- Holds two ring-core transformers behind a moving head.
- Each is 92 mm across, 46 long and 1.3 kg, with a 6.6 mm hole through its middle. They stack on one horizontal axis, to the right of this part.
- Datum: that axis, at the stack's left end; y back, z up.
- Mount: the left edge of an upright plate 12 mm thick, centred on y -119. It has M5 threads at z 15 and 36 and lies flush with the stack's end. It is bare aluminium and earthed.
- Acceleration: up to 60 m/s² along the stack's axis in a hard stop.
- The transformers run on 230 V and reach 70 °C; their leads leave at the rim.
- Cables move close by, so no sharp edges.
- 40 a year.

A hard stop is the worst case. With 0.3 kg for the disc and the centre screw, 2.9 kg x 60 m/s² = 174 N acts 113 mm from where the mount lets go. That is 19.7 N m on an arm 40 mm high. In 5 mm S235 the stress is 19,700 / (40 x 5² / 6) = 118 MPa, half the yield strength. At 3 mm it would be 316 MPa, even with the lighter disc, and the arm would stay bent.

Stack end and mounting edge are flush, so the part stays flat and needs no fold. An 88 mm disc backs the first transformer and stays 2 mm inside its rim, away from the leads. One M6 screw through the centre clamps both; two 5.5 mm holes take the M5 screws.

Laser cutting gives the outline, tumbling takes off the edges beside the cables, and powder coating protects the steel. The coating is masked where the arm lies on the mount and under the M6 screw's head: bare metal there earths plate and screw, should a 230 V winding fail.

CAD program (FreeCAD, mm):

```python
"""Transformer plate."""

import math
import FreeCAD as App
import Part
from FreeCAD import Vector

RIGHT = Vector(1, 0, 0)

CLEARANCE = {3: 3.4, 4: 4.5, 5: 5.5, 6: 6.6, 8: 9}
BEAM_AT = 415
PLATE = (350, 150, 20)
ANGLE = (200, 30, 90, 10)
X_BACK, X_BOX, X_EAR = 60, 20, -31
Z_BACK, Z_HALF = 36, 44
X_REAR = X_BACK + X_BOX  # a closed box behind the web keeps the beam from twisting
BEAM_BACK = BEAM_AT + PLATE[1] / 2 - ANGLE[1]
HEAD_X = -302
SADDLE_T = 12
HEAD = Vector(HEAD_X, BEAM_BACK - X_REAR + X_EAR - SADDLE_T - Z_BACK, 0)  # the Z screw's line
TRANSFORMER, TRANSFORMER_PLATE_T, TRANSFORMER_ARM = (92, 46), 5, (2, 42)
TRANSFORMER_AT = Vector(HEAD_X - Z_HALF, 462, 1294)
TRANSFORMER_HOLES = [Vector(0, HEAD.y + Z_BACK + SADDLE_T / 2 - TRANSFORMER_AT.y, z) for z in (15, 36)]


def cleared(shape, points, m, depth):
    """The shape with clearance holes for M screws, sunk from the points along -x."""
    return shape.cut([Part.makeCylinder(CLEARANCE[m] / 2, depth, p, -RIGHT) for p in points])


# A disc with an arm to the saddle
radius = TRANSFORMER[0] / 2 - 2
corner = 2
bottom, top = TRANSFORMER_ARM
end = TRANSFORMER_HOLES[0].y - SADDLE_T / 2
bend = corner * (1 - math.sqrt(0.5))

disc_bottom = Vector(0, -math.sqrt(radius**2 - bottom**2), bottom)
disc_top = Vector(0, -math.sqrt(radius**2 - top**2), top)
arm_bottom = Vector(0, end + corner, bottom)
arm_top = Vector(0, end + corner, top)
end_bottom = Vector(0, end, bottom + corner)
end_top = Vector(0, end, top - corner)

outline = Part.Wire([
    Part.LineSegment(arm_bottom, disc_bottom).toShape(),
    Part.Arc(disc_bottom, Vector(0, radius, 0), disc_top).toShape(),
    Part.LineSegment(disc_top, arm_top).toShape(),
    Part.Arc(arm_top, Vector(0, end + bend, top - bend), end_top).toShape(),
    Part.LineSegment(end_top, end_bottom).toShape(),
    Part.Arc(end_bottom, Vector(0, end + bend, bottom + bend), arm_bottom).toShape(),
])
plate = Part.Face(outline).extrude(RIGHT * -TRANSFORMER_PLATE_T)
plate = cleared(plate, TRANSFORMER_HOLES, 5, TRANSFORMER_PLATE_T)
plate = cleared(plate, [Vector(0, 0, 0)], 6, TRANSFORMER_PLATE_T)

result = plate
Part.show(result)
```
